This is the visible front half of a small robot's head, 50,000 a year, for indoor use; it closes on a rear half at a flat seam, z = 0, with heights taken from the ear axis. Thread-forming 2 mm screws come from behind at (±14, −18), (0, 24), (0, −10.5) and (0, −0.5), through spacers whose sockets, 4 mm across and 1 deep, have their floors at z = 21.5, 23, 26 and 26, and the tips end at 26.8, 28.3, 31 and 31. A lens fills two eyes from 8 to 27 mm off the middle and −12 to 1 high, its plate ending at z = 14; ear caps need half of a 16 mm hole in a 1.8 mm wall each side, 35 mm out; and a neck cup of 27 mm radius rises inside to −22. The head may reach 40 mm to each side, 45 forward and 45 up.

A friendly face with open eyes, and no screw in sight, suggests one moulded skin held from behind. PC-ABS is tough and takes a clean white surface. The wall is 1.8 mm, as the ear caps' grooves require.

The screws bite in short tubes, 3.8 mm outside, which enter the spacers' sockets and so line up the parts. Each has about 5 mm of thread. Long solid posts would leave sink marks on the face; these are thin, and their 1.75 mm cores run on into the wall.

Near the chin the skin narrows to 26 mm each side, less than the neck cup. The cheeks are therefore cut away up to about 22 mm below the ear axis, and the dark cup shows there. Edges of eyes and cheeks lean 3°, so that cavity and core shut on each other without slides. A raised crest and a brow crease, 1.6 wide and 0.7 deep, give the expression.

CAD program (CadQuery, mm):

```python
"""Face shell. x runs across, y up with the ear axis at y = 356, and z forward from the seam."""

import math
import cadquery as cq

DRAFT = 0.6
WALL = 1.8
SHELL_DRAFT = 1.5
SMALL_SHUT_OFF = 3
HEAD = [(320, 26, 30, 2.1), (334, 30, 33, 2.1), (347, 33, 35, 2.2), (356, 33, 36, 2.2), (393, 33, 36, 2.2)]
CROWN = 33  # depth of the dome
CREST = [(357, 36, 39, 2.3), (360, 36, 39, 2.3), (396, 38, 39, 2.3)]
CREST_FRONT = [(1, 366), (11, 373), (14.5, 382), (17, 387.5), (22, 393), (22, 402)]
CREST_FLANK = (26, 24)  # half width 3 behind the seam, and slope, of the planes that bevel the crest's sides
BROW, BROW_W, BROW_DEPTH = [(-16, 364), (0, 362.5), (16, 364)], 1.6, 0.7
EYE = [(8, 349), (13, 345), (20, 344), (25, 347), (27, 357), (17, 354)]
CHEEK = [(11, 310), (13.5, 330), (40, 335), (40, 310)]
THROAT = [(17, -0.4), (15, 26), (10, 28.6), (4, 30.5)]  # the opening under the chin, across and forward
EYE_ROOT, CHEEK_ROOT = 0.45, 0.9  # how much larger these leaning openings begin inside the head
EAR_Z = 356
EAR_D = 31
EAR_X = 35
EAR_HOLE = 16
NECK_SCREWS, CROWN_SCREWS = [(-14, 338), (14, 338)], [(0, 380)]
LENS_Z = 12.6
LENS_T = 1.4
EYE_SCREWS = [(0, 345.5), (0, 355.5)]
NECK_BOSS, CROWN_BOSS, EYE_BOSS = 21.5, 23, 26  # where the face's short bosses begin; sleeves on rear shell and lens reach them
FACE_BOSS_D, FACE_PILOT, BOSS_FLOOR = 3.8, 1.75, 0.75 * WALL  # thin tubes, cored into the wall, so that the face does not sink
FAR = 70


def posts(points, d, z0, z1, draft=0.0, on="XY"):
    """Round posts or holes, d across at z0, that narrow by the draft toward z1."""
    plane = cq.Plane.named(on)
    height = abs(z1 - z0)
    far = d / 2 - height * math.tan(math.radians(draft))
    post = cq.Solid.makeCone(d / 2, far, height) if draft else cq.Solid.makeCylinder(d / 2, height)
    feet = [
        cq.Plane(plane.toWorldCoords((x, y, z0)), plane.xDir * 3 - plane.yDir * 4, plane.zDir * (z1 - z0))
        for x, y in points
    ]
    return cq.Workplane(obj=cq.Compound.makeCompound([post.moved(foot.location) for foot in feet]))


def slab(x0, x1, y0, y1, z0, z1, draft):
    """A block which narrows by the draft from z0 toward z1."""
    return (
        cq.Workplane("XY", origin=((x0 + x1) / 2, (y0 + y1) / 2, z0))
        .rect(x1 - x0, y1 - y0)
        .extrude(z1 - z0, taper=draft)
    )


def arch(y, half, high, n, low, slope, rake):
    """The section at y. n: 2 an ellipse, 3 full, 6 nearly square. Its sides lean in by slope, its plane back by rake."""
    high -= low
    lean = min(slope * high, 0.6 * half)
    turns = [k * math.pi / 200 for k in range(201)]
    rise = [math.sin(t) ** (2 / n) if 0 < k < 200 else 0 for k, t in enumerate(turns)]
    fine = [
        complex((half - lean * r) * math.copysign(abs(math.cos(t)) ** (2 / n), math.cos(t)), low + high * r)
        for t, r in zip(turns, rise)
    ]
    run = [0]
    for a, b in zip(fine, fine[1:]):
        run.append(run[-1] + abs(b - a))
    flat = [fine[0]]
    for k in range(1, 14):
        s = run[-1] * k / 14
        i = sum(r <= s for r in run) - 1
        flat.append(fine[i] + (fine[i + 1] - fine[i]) * (s - run[i]) / (run[i + 1] - run[i]))
    flat.append(fine[-1])
    points = [cq.Vector(-p.real, y - rake * p.imag, p.imag) for p in flat]
    ways = [cq.Vector(lean, -rake * k * high, k * high).normalized() * (run[-1] / 14) for k in (1, -1)]
    edge = cq.Edge.makeSpline(points, tangents=ways, parameters=list(range(15)), scale=False)
    return cq.Wire.assembleEdges([edge])


def even(rows, count):
    """Rows at even steps, on curves that pass through the given ones and never overshoot them."""
    steps = [math.hypot(b[0] - a[0], max(abs(b[1] - a[1]), abs(b[2] - a[2]))) for a, b in zip(rows, rows[1:])]
    rates = [[(v - u) / h for u, v in zip(a, b)] for a, b, h in zip(rows, rows[1:], steps)]
    slopes = [
        rates[0],
        *([2 * p * q / (p + q) if p * q > 0 else 0 for p, q in zip(a, b)] for a, b in zip(rates, rates[1:])),
        rates[-1],
    ]
    out = []
    for i in range(count):
        s, k = i * sum(steps) / (count - 1), 0
        while k < len(steps) - 1 and s > steps[k]:
            s, k = s - steps[k], k + 1
        t, h = s / steps[k], steps[k]
        out.append([
            (1 + 2 * t) * (1 - t) ** 2 * a + t * (1 - t) ** 2 * h * p + t * t * (3 - 2 * t) * b + t * t * (t - 1) * h * q
            for a, b, p, q in zip(rows[k], rows[k + 1], slopes[k], slopes[k + 1])
        ])
    return out


def hull(rows, wall=0.0, count=24):
    """A half body through rows that run up the robot, closed at the last by a dome. With wall: the room inside it."""
    if wall:
        near = [(rows[max(k - 1, 0)], rows[min(k + 1, len(rows) - 1)]) for k in range(len(rows))]
        rows = [
            (r[0], *(r[i] - wall * math.hypot(1, (b[i] - a[i]) / (b[0] - a[0])) for i in (1, 2)), r[3])
            for r, (a, b) in zip(rows, near)
        ]
        rows[0] = (rows[0][0] - 1, *rows[0][1:])
    (y, half, high, n), depth = rows[-1], CROWN - wall
    closing = [
        (y - wall - depth * (1 - math.sqrt(1 - f * f)), half * f, high * f, n)
        for f in (1, 0.99, 0.97, 0.93, 0.87, 0.8, 0.7, 0.6, 0.5, 0.4, 0.3, 0.2, 0.14)
    ]
    rows = even([*rows[:-1], *closing], count)
    near = [(rows[max(k - 1, 0)], rows[min(k + 1, count - 1)]) for k in range(count)]
    slope = math.tan(math.radians(SHELL_DRAFT))
    sections = [
        arch(*r, -bool(wall), slope * min(math.hypot(1, (b[1] - a[1]) / (b[0] - a[0])), 4), slope * k / count)
        for k, (r, (a, b)) in enumerate(zip(rows, near))
    ]
    surface = cq.Workplane(obj=cq.Solid.makeLoft(sections)).faces("%BSPLINE").val()
    *seams, last, first = sorted(surface.Edges(), key=lambda edge: edge.positionAt(0.5).z)
    chords = [cq.Edge.makeLine(edge.startPoint(), edge.endPoint()) for edge in (first, last)]
    outlines = [[first, chords[0]], [last, chords[1]], seams + chords]
    caps = [cq.Face.makeFromWires(cq.Wire.assembleEdges(edges)) for edges in outlines]
    return cq.Workplane(obj=cq.Solid.makeSolid(cq.Shell.makeShell([surface, *caps])).fix())


def across(half):
    """An outline that is symmetric about x = 0, from its right half."""
    return [*half, *((-x, y) for x, y in half[::-1] if x)]


def inward(points, by):
    """The corners of a polygon, anticlockwise, with each side moved in."""
    corners = [complex(*p) for p in points]
    if sum((a.conjugate() * b).imag for a, b in zip(corners, [*corners[1:], corners[0]])) < 0:
        corners.reverse()
    normals = [1j * (b - a) / abs(b - a) for a, b in zip(corners, [*corners[1:], corners[0]])]
    moved = [p + by * (m + n) / (1 + (m * n.conjugate()).real) for p, m, n in zip(corners, [normals[-1], *normals], normals)]
    return [(p.real, p.imag) for p in moved]


def prism(points, z0, z1, draft, radius=0.0, inset=0.0):
    """An outline with rounded corners, from z0 to z1 and narrowing by the draft."""
    ends = []
    for z in (z0, z1):
        corners = inward(points, inset + (z - z0) * math.tan(math.radians(draft)))
        face = cq.Face.makeFromWires(cq.Wire.makePolygon([cq.Vector(x, y, z) for x, y in corners], close=True))
        if radius:
            face = face.fillet2D(radius, face.Vertices())
        ends.append(face.outerWire())
    return cq.Workplane(obj=cq.Solid.makeLoft(ends, True))


def helmet(wall=0.0):
    """Half the head with its crest and ear rings, or with wall the room inside them."""
    brow = HEAD[-1][2] - wall
    # the facet under its tip
    facet = (
        cq.Workplane("YZ")
        .polyline([(355, brow - 12), (367, brow - 1), (376, brow + 4), (376, FAR), (355, FAR)])
        .close()
        .extrude(FAR, both=True)
    )
    crest = (
        hull(CREST, wall, count=16)
        .intersect(prism(across(CREST_FRONT), -2, 45, 1, inset=wall))
        .intersect(slab(wall - CREST_FLANK[0], CREST_FLANK[0] - wall, HEAD[0][0], CREST[-1][0] + FAR, -3, 45, CREST_FLANK[1]))
        .cut(facet)
    )
    right, left = [posts([(EAR_Z, 0)], EAR_D - 2 * wall, k * (EAR_X + 0.5), k * 20, -8, on="YZ") for k in (1, -1)]
    ears = right.union(left).intersect(
        slab(wall - EAR_X, EAR_X - wall, EAR_Z - EAR_D, EAR_Z + EAR_D, -2, EAR_D, DRAFT)
    )
    behind = cq.Workplane("XY", origin=(0, EAR_Z, -0.5 * bool(wall))).rect(4 * FAR, 4 * FAR).extrude(-FAR)
    return hull(HEAD, wall).union(crest).union(ears).cut(behind)


crease = (
    cq.Workplane("XY", origin=(0, 0, 25))
    .moveTo(*BROW[0])
    .threePointArc(*BROW[1:])
    .offset2D(BROW_W / 2)
    .extrude(20)
    .cut(hull(HEAD, BROW_DEPTH))
)
skin = helmet().cut(crease)

room = helmet(WALL)
boss_room = helmet(BOSS_FLOOR)
for points, seat in ((NECK_SCREWS, NECK_BOSS), (CROWN_SCREWS, CROWN_BOSS), (EYE_SCREWS, EYE_BOSS)):
    cores = posts(points, FACE_PILOT, seat - 0.5, seat + 20, DRAFT).intersect(boss_room)
    room = room.cut(posts(points, FACE_BOSS_D, seat, FAR, -DRAFT)).union(cores)

eye = prism(EYE, LENS_Z + LENS_T, 40, SMALL_SHUT_OFF, 1.2, -EYE_ROOT)
cheek = prism(CHEEK, -0.4, 40, SMALL_SHUT_OFF, 2, -CHEEK_ROOT)
for opening in (eye, cheek):
    room = room.union(opening).union(opening.mirror("YZ"))
throat = cq.Workplane("XZ", origin=(0, HEAD[0][0], 0)).polyline(across(THROAT)).close().extrude(FAR)
room = room.union(throat).union(posts([(EAR_Z, 0)], EAR_HOLE, -FAR, FAR, on="YZ"))

# A shell is its skin, which the cavity forms, less its room, which the core forms.
result = skin.cut(room)
```
